Roof plate of the dust extractor behind a blast cabinet. The fan hangs from it.

- Datum: the fan's axis; y rearward.
- It closes a housing whose inner faces are at x ±368 and y 208, with rear corners of 2 radius. In front it meets the chamber's roof at y -210.
- The fan comes as one unit of about 17 kg, lowered in from above with its impeller of 280 mounted. Its round base, 350 across, lies on this part and has six 7 mm holes on a circle of 324, the first at 30° from x.
- Motor torque: 6 N m at most.
- Once the fan is in, nothing can be reached from below.
- The fan's spiral wall, 88 high, stands underneath and may be joined to it.
- Two rubber buffers of 25 stand on top at x -145 and -315, y -129.
- Make 150 a year.

The impeller has to pass through this plate, and the fan's base must still find a seat round the hole. An opening of 292 clears the 280 impeller by 6 all round and leaves a ring 29 wide under the 350 base.

The base is held from above, since nobody can hold a nut below. Six 6 mm holes on the 324 circle take M6 studs pressed in from underneath. A tapped hole would have only two turns of thread in 2 mm sheet. Torque asks little of them: 6000 / 162 / 6 = 6 N each.

2 mm S235 is enough because the plate does not carry the fan alone. Its edges are welded to the housing, and the spiral wall is welded under it close to the opening. Everything is flat, so the laser cuts outline, opening and holes in one go. The outline is 736 x 418, with rear corners rounded by 2 to fit the housing's bends.

The model, in CadQuery:

```python
"""Extractor top."""

import cadquery as cq

T = 2
EXT_W = 740
EXT_D = 420
IMPELLER_D = 280
MOTOR_STUD_CIRCLE = 324

result = (
    cq.Workplane("XY")
    .moveTo(0, -T / 2)
    .rect(EXT_W - 2 * T, EXT_D - T)
    .extrude(T)
    .edges("|Z")
    .edges(">Y")
    .fillet(T)
    .faces(">Z")
    .workplane(origin=(0, 0, 0))
    .hole(IMPELLER_D + 12)
    .polarArray(MOTOR_STUD_CIRCLE / 2, 30, 360, 6)
    .hole(6)
)
```
